The toothed rod between an air piston and a pinion in a valve actuator. Distances are along the rod from the pinion axis, with the piston at home.

- Pinion: 30 teeth, module 1.5, 20°, its axis 29 mm from the rod's.
- Bush: 16.0 mm bore, from 18 to 48 mm.
- Piston: flat boss at 159 mm with an M10 thread 19 deep.
- Stroke: 29.3 mm toward the pinion. The rod's end then meets the floor of its 16.5 mm bore at −33.3 mm and takes up to 1,500 N.
- Force on the teeth: up to 1,240 N.
- A fixed screw with a 4 mm dog stands at 11.5 mm, square to the tooth side (on the left, seen from the piston with the pinion above), and reaches to 5.8 mm from the rod's axis. With it the rod must not turn. During assembly it must also hold the rod against a 600 N spring, no more than 2 mm past home.

Dry air, up to 80 °C. We need 200 a year.

Rod and guide are round, so the bearing surface can be ground in one pass and the bush is a plain one. I use bright 42CrMo4 bar, turned at both ends, toothed, hardened and ground centreless to 15.94 mm, which leaves 0.06 mm of play. Teeth on one side make the bar bow in hardening, so it keeps stock for grinding.

The pitch line lies 6.5 mm off the rod's axis. The teeth therefore begin at the surface of the bar and need no flat. Ten gaps cover the stroke and the run of contact at both ends.

A groove 4.2 mm wide, a quarter turn from the teeth, takes the dog and keeps the teeth toward the pinion. It runs 1.1 mm beyond the open end of the stroke, so the rod's end is the stop and not the small screw. Past home it gives 1.6 mm, and there the dog holds the spring. The M10 end has a relief groove, so the shoulder seats on the piston.

CAD program (FreeCAD, mm):

```python
"""Rack."""

from math import pi, radians, tan

import FreeCAD as App
import Part
from FreeCAD import Vector

SWING = 74.5
MODULE = 1.5
TEETH = 30
PITCH_R, TOOTH_PITCH = MODULE * TEETH / 2, pi * MODULE
STROKE = PITCH_R * radians(SWING)
AXIS_X = 29
BLOCK_Z = 197
SPIGOT = 8
PLUNGER_L = 24
BOSS = 6
PLUNGER_Z = BLOCK_Z - SPIGOT - PLUNGER_L
RACK_D = 16
RACK_Z = (-4, PLUNGER_Z - BOSS)
RACK_GAPS = range(-1, 9)
DOG_AT = 11.5
DOG_GROOVE = (4.2, 2.5)
LET_DOWN = 1.5
RACK_R = RACK_D / 2 - 0.03
PITCH_LINE = PITCH_R - AXIS_X


def dog_groove():
    r, y = DOG_GROOVE[0] / 2, -RACK_D / 2
    low, high = DOG_AT - LET_DOWN, DOG_AT + STROKE + 1
    outline = [
        Part.LineSegment(Vector(r, y, low), Vector(r, y, high)),
        Part.Arc(Vector(r, y, high), Vector(0, y, high + r), Vector(-r, y, high)),
        Part.LineSegment(Vector(-r, y, high), Vector(-r, y, low)),
        Part.Arc(Vector(-r, y, low), Vector(0, y, low - r), Vector(r, y, low)),
    ]
    face = Part.Face(Part.Wire([edge.toShape() for edge in outline]))
    return face.extrude(Vector(0, DOG_GROOVE[1], 0))


def corner(depth, side):
    return Vector(PITCH_LINE + depth, -RACK_D, side * (TOOTH_PITCH / 4 - depth * tan(radians(20))))


bottom, top = RACK_Z
rack = Part.makeCone(7.6, RACK_R, 0.4, Vector(0, 0, bottom)).multiFuse([
    Part.makeCylinder(RACK_R, top - bottom - 0.4, Vector(0, 0, bottom + 0.4)),
    Part.makeCylinder(4, 3, Vector(0, 0, top)),
    Part.makeCylinder(5, 12, Vector(0, 0, top + 3)),
    Part.makeCone(5, 4, 1, Vector(0, 0, top + 15)),
]).removeSplitter()

points = [corner(-MODULE, 1), corner(-MODULE, -1), corner(1.25 * MODULE, -1), corner(1.25 * MODULE, 1)]
gap = Part.Face(Part.makePolygon(points + points[:1])).extrude(Vector(0, 2 * RACK_D, 0))
for i in RACK_GAPS:
    rack = rack.cut(gap.translated(Vector(0, 0, i * TOOTH_PITCH)))
rack = rack.cut(dog_groove())

result = rack
Part.show(result)
```
